A small ring is missing from our robot's drive wheel. The aluminium wheel hub, whose bore has a 0.5 mm chamfer and a keyway 4 mm wide reaching 7.8 mm from the axis, slides onto a 12 mm shaft and is pulled inward by an M5 screw in the shaft's end. That pull, about 5 kN, must pass into the inner ring of a 6201 ball bearing without touching anything that stands still.

Measured along the shaft from the bearing's outer face: the fixed housing ends at 4 mm, and the hub's inner face must sit at 6 mm. The bearing's inner ring is 18.4 mm outside. Beside it, a fixed retaining ring leaves a free circle of 25 mm.

The ring turns with the wheel at 100 rpm and comes off whenever the bearing is changed. Some floor water gets this far. 240 a year.

The ring's length matters most, because it keeps the turning hub 2 mm clear of the fixed housing. I turn it from free-cutting steel, part it off and face the parted side to 6 mm. Zinc plating handles the water.

Outside it is 17 mm. That stays within the bearing's 18.4 mm inner ring, so it cannot rub the seal, and leaves 4 mm to the retaining ring all round. The bore is 12.2 mm: it slides freely on the shaft but stays nearly central.

The smallest contact is at the hub end: between the ring's 0.3 mm chamfer and the hub's chamfer and keyway, 73 mm² remain. The screw's 5 kN presses there with 68 MPa, which steel and an aluminium hub both stand.

The part in CadQuery (millimetres):

```python
"""Wheel spacer. The shaft's axis is z; the bearing's outer face lies at z = 52, and the hub's inner face at z = 58."""

import cadquery as cq

BEARING_W = 10
BEARING_AT = 32
WEB_AT = 58
SPACER_AT = BEARING_AT + 2 * BEARING_W
COLLAR_D = 17
SPACER_BORE = 12.2

result = (
    cq.Workplane("XY", origin=(0, 0, SPACER_AT))
    .circle(COLLAR_D / 2)
    .circle(SPACER_BORE / 2)
    .extrude(WEB_AT - SPACER_AT)
    .edges(cq.selectors.RadiusNthSelector(-1))
    .edges(">Z")
    .chamfer(0.3)
)
```
